This gear turns a bin gripper through 180 degrees. It sits on the upright swivel shaft, between the upper bearing and a locknut.

Datum: top of the bearing's inner ring, z upward.

- Shaft 80 js6; key 22 × 14 × 40 from z = 4 to 44, 9 deep in the shaft.
- Locknut's underside at z = 53. It clamps gear and bearing together.
- Pinion: module 3, 22 teeth, 20 degrees, 132 from the axis, toothed from z = 21 to 55. Reduction 3 to 1.
- Torque 500 N m, 750 at peak.
- A hardened 20 mm pin on a radius of 68, a quarter turn anticlockwise from the key seen from above, must stand up from the gear's top and meet fixed stops.
- Greased, in a closed housing; 20 a year.

Pinion and centre distance fix 66 teeth of module 3; width and steel are mine to choose. At 750 N m the tooth force is 750 / 0.099 = 7.6 kN. Over 30 mm of width that gives about 200 N/mm² at the root, comfortable for quenched and tempered 42CrMo4. The flanks are not: against the pinion's pitch circle of 66 their pressure is 190 × 2.5 × 0.88 × √(7576 / (30 × 66) × 4/3), about 940 N/mm² at peak and 770 at 500 N m, and this steel endures about 750 unhardened. As drawn the teeth would pit in time. Before the gear is made, its drawing must call for teeth induction-hardened to 50 to 55 HRC after hobbing, which endure about 1100; the pinion's teeth bear the same pressure and need the same. The pinion is 4 wider, so small height errors don't matter.

The blank is turned with a hub of 102, 23 high, which stands on the bearing's ring and brings the teeth level with the pinion. Its full height of 53 lets the locknut clamp straight through. The teeth are hobbed on the finished bore, so they run true with it.

The pin hole goes through the toothed part and is reamed 0.03 under size for a press fit. On its radius 18 mm of steel remain toward the bore and 17 toward the tooth roots.

The part in build123d (millimetres):

```python
"""Swivel wheel."""

import math
from functools import cache
from build123d import *

Z = Vector(0, 0, 1)
KEYS = {30: (8, 7, 4), 32: (10, 8, 5), 50: (14, 9, 5.5), 58: (16, 10, 6), 80: (22, 14, 9)}  # DIN 6885: width, height, depth in the shaft
SLIP, TIGHT = 0.04, 0.03  # on the diameter of a keyed hub, and of a dowel hole
LEAD_IN = 0.8


def pair(size, about=0):
    return (about - size, about + size)


SWIVEL_MODULE, SWIVEL_TEETH, GEAR_Z, GEAR_W = 3, (22, 66), 2048, 30
SWIVEL_BEARING = (80, 125, 29, 22)
SWIVEL_SHOULDER = (1929, 1996)
SWIVEL_CONES = (SWIVEL_SHOULDER[0] - SWIVEL_BEARING[2], SWIVEL_SHOULDER[1] + SWIVEL_BEARING[2])
SWIVEL_WHEEL = (SWIVEL_CONES[1], [(102, GEAR_Z), (SWIVEL_MODULE * (SWIVEL_TEETH[1] + 2), GEAR_Z + GEAR_W)], [(SWIVEL_BEARING[0] + SLIP, GEAR_Z + GEAR_W)])
STOP_R = 68
STOP_PIN = (20, 50)
SUB = Mode.SUBTRACT


def block(xs, ys, zs, radius=0, along=Axis.Z, mode=Mode.ADD):
    """A box between three pairs of coordinates, rounded along one axis."""
    box = Solid.make_box(*(abs(b - a) for a, b in (xs, ys, zs)), Plane((min(xs), min(ys), min(zs))))
    add(box.fillet(radius, box.edges().filter_by(along)) if radius else box, mode=mode)


def barrel(starts, way, d, length, mode=Mode.ADD):
    """Cylinders from one or several points along a direction."""
    add([Solid.make_cylinder(d / 2, length, Plane(p, z_dir=way)) for p in (starts if isinstance(starts, list) else [starts])], mode=mode)


def drill(starts, way, d, depth):
    barrel(starts, way, d, depth, SUB)


def stepped(start, steps, inside=False, edge=LEAD_IN):
    """The (r, z) line of a stepped diameter or bore, with a lead-in on each standing corner."""
    out, points, z0 = -1 if inside else 1, [], start
    for k, (d, z1) in enumerate(steps):
        r = d / 2
        drop = [out * (r - steps[n][0] / 2) if 0 <= n < len(steps) else r for n in (k - 1, k + 1)]
        first, last = (min(edge, step / 3, (z1 - z0) / 3) for step in drop)
        points += [(r - out * first, z0), (r, z0 + first)] if first > 0 else [(r, z0)]
        points += [(r, z1 - last), (r - out * last, z1)] if last > 0 else [(r, z1)]
        z0 = z1
    return points


def turned(profile):
    """A turned body about z, from (start, outside steps, inside steps); it starts at z = 0."""
    start, outside, inside = profile
    line = stepped(start, outside) + (stepped(start, inside, True)[::-1] or [(0, outside[-1][1]), (0, start)])
    revolve(Face(Wire.make_polygon([(r, 0, z - start) for r, z in line])), Axis.Z)


def keyway_depth(d):
    return d / 2 + KEYS[d][1] - KEYS[d][2] + 0.3


def keyway(d, zs):
    """A broached keyway on the +x side of a bore along z."""
    block((0, keyway_depth(d)), pair(KEYS[d][0] / 2), zs, mode=SUB)


BACKLASH = 0.2


def tooth_gaps(module, teeth, zs):
    """Cuts involute teeth of 20 degrees, with a gap on +x; the root is the curve that the hob's tip leaves."""
    r, angle, tip = module * teeth / 2, math.radians(20), 0.25 * module
    half, deep = math.pi * module / 4 + BACKLASH / 2, 1.25 * module - tip
    side = half - deep * math.tan(angle) - tip / math.cos(angle)

    def cut_by(u, depth, normal):
        roll = depth / math.tan(normal) - u
        x, y, turn = r - depth, u + roll, -roll / r
        return Vector(x * math.cos(turn) - y * math.sin(turn), x * math.sin(turn) + y * math.cos(turn), zs[0])

    root = [cut_by(side + tip * math.cos(a), deep + tip * math.sin(a), a) for a in map(math.radians, (90, 65, 45, 30, 20))]
    flank = [cut_by(half - h * math.tan(angle), h, angle) for h in (module * f for f in (0.6, 0.2, -0.2, -0.6, -1))]
    line = root + flank
    other = [Vector(p.X, -p.Y, p.Z) for p in line]
    far = Vector(r + 4 * module, 0, zs[0])
    gap = Face(Wire([Edge.make_spline(line), Edge.make_line(line[-1], far), Edge.make_line(far, other[-1]), Edge.make_spline(other), Edge.make_line(other[0], line[0])]))
    cutter = Solid.extrude(gap, (0, 0, zs[1] - zs[0]))
    add([cutter.rotate(Axis.Z, 360 * k / teeth) for k in range(teeth)], mode=SUB)


@cache
def make_swivel_wheel():
    start, top = SWIVEL_WHEEL[0], GEAR_Z + GEAR_W - SWIVEL_WHEEL[0]
    with BuildPart() as p:
        turned(SWIVEL_WHEEL)
        tooth_gaps(SWIVEL_MODULE, SWIVEL_TEETH[1], (GEAR_Z - start, top))
        keyway(SWIVEL_BEARING[0], (0, top))
        drill((0, STOP_R, top), -Z, STOP_PIN[0] - TIGHT, GEAR_W)
    return p.part


result = make_swivel_wheel()
```
